- One housing a year, to hold the two ball bearings of a robot's steering shaft below its deck.
- Datum: underside of the deck on the steering axis; depths run downward.
- The deck is 10 mm thick, with a 48 mm bore and four countersunk M5 screws from above on a 64 mm circle.
- Bearings are 20 x 42 x 12 mm. The upper one ends level with the datum, the lower one at depth 80.
- A gear hub 36 mm across turns inside the deck's bore, from 1 mm above the datum.
- A spacer 56 mm long turns with the shaft between the bearings' inner rings; its collar is 35.2 mm across.
- A motor circles the housing; stay within 40 mm of the axis.
- Loads: 430 N across the upper bearing, 550 N across the lower, 200 N upward.
- Dusty air with ammonia.

Both bearings belong in one piece, so that their seats line up whatever the deck does. I turn it from 6061 bar.

The body is 52 mm across, which leaves a 5 mm wall round the 42 mm seats. Between the seats the bore drops to 36 mm, which clears the spacer's collar by 0.4 mm all round. The two shoulders this leaves are 3 mm high and stop the outer rings: the lower ring takes the upward load, the upper one takes the wheel's weight when the robot is lifted.

At the top a flange 76 mm across and 10 mm thick takes the M5 threads and stays inside the motor's circle. A pilot of 47.96 mm reaches 6 mm into the deck and centres the housing. Its bore of 43 mm clears the gear hub by 3.5 mm all round.

The part is bored from both ends. Soft jaws hold it the second time, to keep the seats in line.

The part in build123d (millimetres):

```python
"""Steering housing. z runs up from its lower end; the deck's underside, the datum, is at z = 80."""

from functools import cache
from math import cos, radians, sin
from build123d import *

UP = (0, 0, 1)
GRIP = 0.02
DECK_Z = 320
COLUMN_Z, COLUMN_D, COLUMN_PCD, COLUMN_PILOT, COLUMN_L = 240, 52, 64, 48, 86
STEER_SEAT_D = 42 - GRIP
STEER_BEARING_W = 12


def polar(r, angle, at=(0, 0)):
    return at[0] + r * cos(radians(angle)), at[1] + r * sin(radians(angle))


def ring_of(pcd, count, start, at=(0, 0)):
    return [polar(pcd / 2, start + 360 * k / count, at) for k in range(count)]


def level(spots, z, at=(0, 0)):
    return [(at[0] + x, at[1] + y, z) for x, y in spots]


CUT = Mode.SUBTRACT
HANGING = (Align.CENTER, Align.CENTER, Align.MAX)


def facing(point, out):
    return Plane(point, z_dir=out).location


def turned(*profile, mode=Mode.ADD):
    """Revolves (radius, z) points about z."""
    with BuildSketch(Plane.XZ) as s:
        Polygon(*profile, align=None)
    revolve(s.sketch, Axis.Z, mode=mode)


def holes(points, out, d, depth, sink=0):
    """Holes into a face that looks toward out, countersunk to sink."""
    with Locations(*[facing(p, out) for p in points]):
        Cylinder(d / 2, depth, align=HANGING, mode=CUT)
        if sink:
            Cone(d / 2 - 0.1, sink / 2, (sink - d) / 2 + 0.1, align=HANGING, mode=CUT)


COLUMN_SEAT = DECK_Z - COLUMN_Z
COLUMN_OUTSIDE = [(COLUMN_D / 2 - 0.5, 0), (COLUMN_D / 2, 0.5), (COLUMN_D / 2, COLUMN_SEAT - 10), (37.5, COLUMN_SEAT - 10), (38, COLUMN_SEAT - 9.5),
                  (38, COLUMN_SEAT), (COLUMN_PILOT / 2 - 0.02, COLUMN_SEAT), (COLUMN_PILOT / 2 - 0.02, COLUMN_L - 0.5), (COLUMN_PILOT / 2 - 0.5, COLUMN_L)]
COLUMN_INSIDE = [(STEER_SEAT_D / 2 + 0.5, 0), (STEER_SEAT_D / 2, 0.5), (STEER_SEAT_D / 2, STEER_BEARING_W), (18, STEER_BEARING_W),
                 (18, COLUMN_SEAT - STEER_BEARING_W), (STEER_SEAT_D / 2, COLUMN_SEAT - STEER_BEARING_W), (STEER_SEAT_D / 2, COLUMN_SEAT),
                 (STEER_SEAT_D / 2 + 0.5, COLUMN_SEAT + 1), (STEER_SEAT_D / 2 + 0.5, COLUMN_L)]  # two 6004 seats, N7, and room for the gear's hub


@cache
def make_steering_housing():
    with BuildPart() as p:
        turned(*COLUMN_OUTSIDE, *reversed(COLUMN_INSIDE))
        holes(level(ring_of(COLUMN_PCD, 4, 45), COLUMN_SEAT), UP, 5, 10)
    return p.part


result = make_steering_housing()
```
